Under the cover of a wafer shipping box, a sprung piece must press each of 25 wafers down onto its seats with 0.5 to 2 N, touching only the edge, even though each wafer has a 57.5 mm flat that may point anywhere. From the wafers' common axis, their edges are at 75 mm and the cover's crown is an arc of 86 mm radius with its top at 79 mm, which gives about 0.6 mm under load; the wafers are 0.675 mm thick at 4.76 mm pitch, and four 2.5 mm studs at 33.3 mm pitch hang from the crown's centreline, symmetrical about the middle of the row. The cover comes straight down over wafers that may lean about 2 mm out of line, stays shut for weeks at 5 to 55 °C, takes 20 g knocks, and is rinsed with this piece in place; 100,000 are needed yearly.

A 57.5 mm flat spans 45° of the wafer, so one spring could miss the edge. Each wafer gets two fingers, 28° and 33° either side of the top; the flat never lies under both. Short and long fingers change sides at every slot, which leaves 1.05 mm between neighbours for mould steel.

The fingers taper from 2 mm to about 1.5 and 1.3 mm, and are moulded in natural polycarbonate, 2.1 and 3.6 mm past the wafer's edge. A wafer whose flat lies under one finger gets only the other's share, so each must do alone. In PP, with tips 2.3 and 3.3 mm past the edge, the two would press with some 1.2 N together, but the long one alone with about 0.5 N. PP loses half its force or more in weeks, which would leave that wafer 0.25 N at most, half of what it needs. Polycarbonate is some 1.7 times as stiff and creeps less. A full row then presses the crown with 45 N instead of 30 N, and it gives about 0.9 mm instead of 0.6 mm. The fingers stay bent about 1.3 and 2.8 mm, and each gives about 0.9 N, both 1.8 N. Under only five wafers' load the crown would hardly give, and both would press with about 2.4 N; the 2 N limit is kept for the full row of 25. Whether one finger alone keeps 0.5 N for weeks at 55 °C needs testing. Their V tips gather a wafer up to 2.2 mm out of line.

A spine 36 mm wide joins them, with ribs between the wafers. It lies 1.1 mm above their edges before the crown gives, and stops them in a knock. Pips hold it 0.8 mm off the crown for rinsing.

Moulded between two plates in natural polycarbonate, one piece provides spring and clean contact; natural PP creeps too much for it.

The model, in CadQuery:

```python
"""Retainer. A ribbed spine under the lid's crown with two fingers a wafer, too far apart for its flat to lie under both; drawn as moulded."""

from math import cos, hypot, radians, sin, sqrt, tan
import cadquery as cq

WALL = 2
FINE_DRAFT = 0.55
FAR = 250  # length of a through cut
BOTH_WAYS = (0, 180)
WAFER_D = 150
SLOTS = 25
PITCH = 4.76
AXIS_Z = 100
WAFER_R = WAFER_D / 2
FIRST_Y = -(SLOTS - 1) * PITCH / 2
ARCH_R = 88
VALLEY_Z = 163.5
SHOULDER_Z = 181
ARCH_Z = SHOULDER_Z - ARCH_R - AXIS_Z
STUDS, STUD_PITCH = 4, 7 * PITCH  # each lies between two slots
STUD_D = 2.5
CROWN_Z = SHOULDER_Z - WALL
SPINE_WIDTH, SPINE_T, SPINE_RIB_T, SPINE_RIB_DEPTH = 36, 2.1, 1.3, 1.7
STAND_OFF, PIP_X, PIP_LENGTH = 0.8, 16.5, 1.5
BOSS_D, BOSS_BORE, STUD_PLAY = 8, 6.5, 0.1
FINGER_R, FINGER_TIP, FINGER_TIP_T = 70, (43, 58.6), 1.1  # its back is an arc from the spine's edge to this point
FINGER_GAP, FINGER_NECK_X = 1.05, (25, 31.5)
FINGERS = ((3.2, 28, 2.1), (4.2, 33, 3.6))  # for polycarbonate: in a full, latched box they stay bent 1.3 and 2.8, and each presses a wafer down with 0.9 N, enough alone when new if its flat lies under the other
VEE_LENGTH, VEE_TILT = 2.2, 9  # short, so that a bent finger's V swings clear of an unbent neighbour's
VEE_LAND, VEE_ROOT, VEE_DEPTH = 0.4, 0.7, 2
VEE_WIDTH, SPINE_LENGTH = PITCH + VEE_LAND, SLOTS * PITCH + 2 * VEE_LAND
SPINE_R, SPINE_Z = ARCH_R - WALL - STAND_OFF, CROWN_Z - STAND_OFF - AXIS_Z


def slope(angle):
    return tan(radians(angle))


def both_sides(half):
    """A symmetric outline from the points of its +X half."""
    return half + [(-x, z) for x, z in reversed(half)]


def knee_z(r):
    """Height of an arc of the crown at the spine's edge."""
    return ARCH_Z + sqrt(r**2 - (SPINE_WIDTH / 2) ** 2)


def arch(r):
    """A cylinder about the crown's axis, two pitches long."""
    return cq.Workplane("XZ", origin=(0, 0, ARCH_Z)).circle(r).extrude(PITCH, both=True)


def under_retainer(inset=0, tip_inset=0):
    """All below the retainer's back, less an inset: the spine follows the crown, and the fingers curve down from it."""
    r = SPINE_R - inset
    knee_x, knee_y = SPINE_WIDTH / 2, knee_z(r)
    tip_x, tip_y = (c * (1 - tip_inset / hypot(*FINGER_TIP)) for c in FINGER_TIP)
    return (
        cq.Workplane("XZ")
        .moveTo(-tip_x, 0)
        .lineTo(-tip_x, tip_y)
        .radiusArc((-knee_x, knee_y), FINGER_R)
        .threePointArc((0, ARCH_Z + r), (knee_x, knee_y))
        .radiusArc((tip_x, tip_y), FINGER_R)
        .lineTo(tip_x, 0)
        .close()
        .extrude(PITCH, both=True)
    )


def finger(width, angle, preload):
    """One +X finger. Its V is a whole pitch wide, so that it gathers a wafer that leans in its slot."""
    root_x = (WAFER_R - preload) * sin(radians(angle))
    root_z = (WAFER_R - preload) * cos(radians(angle))
    neck = 2 * (PITCH - FINGER_GAP) - VEE_WIDTH
    edge = [(SPINE_WIDTH / 2, width / 2), (FINGER_NECK_X[0], width / 2), (FINGER_NECK_X[1], neck / 2), (root_x, neck / 2)]
    # The V is tilted so that it lies along the wafer's edge once the finger is bent
    tilt = radians(angle + VEE_TILT)
    groove = (
        cq.Workplane(cq.Plane((root_x, 0, root_z), (0, 1, 0), (cos(tilt), 0, -sin(tilt))))
        .polyline(both_sides([(PITCH, -FAR), (PITCH, -VEE_DEPTH), (VEE_WIDTH / 2 - VEE_LAND, -VEE_DEPTH), (VEE_ROOT / 2, 0)]))
        .close()
        .extrude(FAR, both=True)
    )
    vee = (
        cq.Workplane(cq.Plane((root_x, 0, root_z + 2 * VEE_LENGTH), (1, 0, 0), (0, 0, -1)))
        .rect(VEE_LENGTH, VEE_WIDTH)
        .extrude(4 * VEE_LENGTH, taper=FINE_DRAFT)
        .cut(groove)
    )
    return (
        cq.Workplane("XY")
        .polyline([(x, -y) for x, y in edge] + edge[::-1])
        .close()
        .extrude(FAR)
        .cut(under_retainer(SPINE_T, FINGER_TIP_T))
        .union(vee)
        .intersect(under_retainer())
    )


# A rib runs on each side of every slot; its two pips bear on the crown and leave a gap for rinsing
rib_section = (
    cq.Workplane("YZ", origin=(0, 0, SPINE_Z))
    .polyline(both_sides([(SPINE_RIB_T / 2 + h * slope(FINE_DRAFT), h) for h in (VALLEY_Z - CROWN_Z, 0)] + [(SPINE_RIB_T / 3, WALL)]))
    .close()
    .extrude(SPINE_WIDTH / 2, both=True)
)
rib = (
    cq.Workplane("XZ")
    .rarray(2 * PIP_X, 1, 2, 1)
    .rect(PIP_LENGTH, FAR)
    .extrude(PITCH, both=True)
    .intersect(arch(ARCH_R - WALL))
    .union(arch(SPINE_R - SPINE_T / 2))
    .cut(arch(SPINE_R - SPINE_T - SPINE_RIB_DEPTH))
    .intersect(rib_section)
)
ribs = cq.Workplane("XY").rarray(1, PITCH, 1, SLOTS + 1).eachpoint(lambda loc: rib.val().moved(loc))

# The spine's ends are drafted
ends = (
    cq.Workplane("YZ")
    .polyline(both_sides([(SPINE_LENGTH / 2 - h * slope(FINE_DRAFT), SPINE_Z - h) for h in (FAR, -FAR)]))
    .close()
    .extrude(FAR, both=True)
)
retainer = (
    cq.Workplane("XZ")
    .moveTo(-SPINE_WIDTH / 2, knee_z(SPINE_R))
    .threePointArc((0, ARCH_Z + SPINE_R), (SPINE_WIDTH / 2, knee_z(SPINE_R)))
    .lineTo(SPINE_WIDTH / 2, knee_z(SPINE_R - SPINE_T))
    .threePointArc((0, ARCH_Z + SPINE_R - SPINE_T), (-SPINE_WIDTH / 2, knee_z(SPINE_R - SPINE_T)))
    .close()
    .extrude(FAR, both=True)
    .union(ribs)
    .intersect(ends)
)

# Bosses for the lid's studs, sunk underneath for the staking tool and the heads
studs = cq.Workplane("XY", origin=(0, 0, SPINE_Z)).rarray(1, STUD_PITCH, 1, STUDS)
retainer = (
    retainer.union(studs.circle(BOSS_D / 2).extrude(STAND_OFF - STUD_PLAY, both=True))
    .cut(studs.circle((STUD_D + STUD_PLAY) / 2).extrude(FAR, both=True))
    .cut(studs.circle(BOSS_BORE / 2).extrude(-FAR).translate((0, 0, STAND_OFF - SPINE_T)))
)

# Each wafer has a short and a long finger; they change sides at every slot, so that neighbouring Vs pass each other
pair = [finger(*sizes).val() for sizes in FINGERS]
fingers = [
    pair[(n + side) % 2].moved(cq.Location((0, FIRST_Y + n * PITCH, 0), (0, 0, 1), turn))
    for n in range(SLOTS)
    for side, turn in enumerate(BOTH_WAYS)
]
retainer = retainer.union(cq.Workplane("XY").newObject(fingers))

result = retainer
```
